Design the bearing that lets a 15 kg refrigerator door turn through 115° on fixed steel pins, one bearing in each end of the door and the same piece for both, so 6,000 a year. Measured from the door's end face, it enters a 14.5 mm square opening in 0.8 mm skin and a 14 mm square hole in the 5 mm plate right behind it, with only foam beyond, and may reach 24 mm deep; the pin is 9.8 mm in diameter, and at the lower end it rises 22 mm from an 18 mm collar whose face lies 1 mm outside the door. The lower bearing carries the door's 147 N and, when 60 N at the handle forces the door against its stop, about 1,600 N sideways; a 3.2 mm square closing bar runs along the axis and turns inside the upper one, and nobody will grease either.

Acetal slides on steel without grease, and 6,000 a year justify a mould.

The door stands on a flange 20 mm across and 1 mm thick. The collar bears on about 167 mm² of it, so the pressure is 147 / 167 = 0.9 MPa. With a friction coefficient of about 0.2, the drag is 0.2 × 147 × 7.1 = 210 N mm.

Behind the flange, a 14.08 mm square runs through skin and plate. It is 0.08 mm larger than the plate's hole, so it holds by a push fit and cannot turn with the pin.

The bore narrows from 10.56 mm at the mouth to 10.1 mm at its floor, which lets the core draw out and still clears the pin. It is 23 mm deep from the flange's face, so the 22 mm pin never touches bottom and the weight stays on the flange. Sideways, the plate backs only 5 mm of the sleeve, at 1,600 / (9.8 × 5) = 33 MPa, so this case must be tested. A 5 mm hole in the floor passes the bar, 4.5 mm across its corners.

The model, in OpenSCAD:

```openscad
// Door bush. A thrust flange, a square that keys into the door plate, and a sleeve for the pin.
// Drawn as it sits in the door's upper end: z = 0 is the door's end face, and z points out of the door.

$fn = 96;

T = 0.8;
PLATE_T = 5;
PIN_L = 22;
BORE_D = 10;
SHANK = 14;
BUSH_L = 24;
BAR_WAY = 5;
eps = 0.01;

// Revolves a closed (radius, z) outline.
module turned(points) {
    rotate_extrude() polygon(points);
}

// A square with rounded corners, centred on the origin.
module rounded_square(size, radius) {
    offset(r = radius) square(size - 2 * radius, center = true);
}

difference() {
    union() {
        cylinder(r = 10, h = 1);
        translate([0, 0, -T - PLATE_T])
            linear_extrude(T + PLATE_T + eps)
                rounded_square(SHANK + 0.08, 1);
        turned([[0, 0], [SHANK / 2 - 0.1, 0], [SHANK / 2 - 0.4, -BUSH_L], [0, -BUSH_L]]);
    }
    turned([
        [0, -PIN_L],
        [BORE_D / 2 + 0.05, -PIN_L],
        [BORE_D / 2 + 0.28, 1],
        [BORE_D / 2 + 0.28, 1 + eps],
        [0, 1 + eps]
    ]);
    translate([0, 0, -BUSH_L - eps])
        cylinder(d = BAR_WAY, h = BUSH_L + 1 + 2 * eps);
}
```
